- Job: the bridge of a gantry loader, on which a carriage runs.
- Supports: two seats welded under it, 1,730 mm either side of the middle.
- On top: two rail seats whose outer edges lie 88 mm from the centreline, and end stops. Together they occupy the length from -1,700 to +1,856 mm.
- On the front: five cable-tray brackets 660 mm apart, the middle one at x = -40, each with two M6 screws 26 mm apart, 44 mm above the underside. Two sensor brackets at x = -1,355 and 1,490, each with two M5 screws 52 mm apart, 148 mm up.
- Load: 1,383 N at midspan, of which 706 N hangs 240 mm behind the centreline. Sag at most 0.3 mm.
- 60 a year, in a cost-driven machine.

The offset load twists the beam by 169 N m, so the section has to be closed. I take S235 tube, 200 wide, 200 high and 8 mm thick. Its sag is 1,383 x 3,460³/(48 x 205,000 x 36.2 million) = 0.16 mm.

The near end stop reaches 1,856 mm from the middle. I make both halves 1,857 mm, 3,714 mm in all, which keeps the tube symmetrical.

The top is flat to 84 mm from the centreline, because the corners have a 16 mm radius. The rail seats overhang that by 4 mm, where the surface has dropped only 0.5 mm, and their weld fills the gap.

Sawn stock is the cheapest way to a beam like this, and it sets the height. A tube 180 mm high would be stiff enough, with 0.2 mm of sag, but 200 x 180 isn't a standard size; 200 x 200 x 8 is. The extra 20 mm goes downward, to keep rails and brackets at their level, so I ask the columns' designer for columns 20 mm shorter: 1,607 mm instead of 1,627. The plates welded to the tube's ends must grow with it, from 180 to 200 mm high. The brief's 44 and 148 mm for the front's screw holes are counted from the underside of a 180 mm tube. This one's underside lies 20 mm lower, so the same holes are 64 and 168 mm above it. The front wall is tapped for ten M6 and four M5 screws; 8 mm of steel is thread enough, and a hand can't reach nuts in the middle of the tube.

CAD program (CadQuery, mm):

```python
"""Beam tube."""

import cadquery as cq

COLUMN_L = 1607
TUBE_WALL, TUBE_R = 8, 16
BASE_TOP = 85.5
CAP_T = 22
SADDLE_T = 15.5
CAP_Z = BASE_TOP + COLUMN_L
BEAM_L, BEAM_W, BEAM_H = 3714, 200, 200  # standard 200 x 200 x 8 tube
BEAM_Z = CAP_Z + CAP_T + SADDLE_T
TRAY_X = -40
TRAY_Z = 1760
ARM_PITCH = 660
ARM_XS = [TRAY_X + k * ARM_PITCH for k in range(-2, 3)]
ARM_SCREW_X = (-13, 13)
ARM_SCREW_Z = 34
X_BRACKETS, X_BRACKET_Z = (-1355, 1490), 1921
X_BRACKET_SCREWS = [(-26, -23), (26, -23)]


def shifted(points, by):
    return [(x + by[0], y + by[1]) for x, y in points]


BEAM_THREADS = {6: [(x + dx, TRAY_Z + ARM_SCREW_Z - BEAM_Z) for x in ARM_XS for dx in ARM_SCREW_X],
                5: [p for x in X_BRACKETS for p in shifted(X_BRACKET_SCREWS, (x, X_BRACKET_Z - BEAM_Z))]}

tube = (
    cq.Workplane("XY")
    .box(BEAM_L, BEAM_W, BEAM_H, centered=(True, True, False))
    .edges("|X").fillet(TUBE_R)
    .faces("|X").shell(-TUBE_WALL)
)
for size, points in BEAM_THREADS.items():
    threads = (
        cq.Workplane("XZ", origin=(0, -BEAM_W / 2, 0))
        .pushPoints(points)
        .circle(size / 2)
        .extrude(-TUBE_WALL)
    )
    tube = tube.cut(threads)

result = tube
```
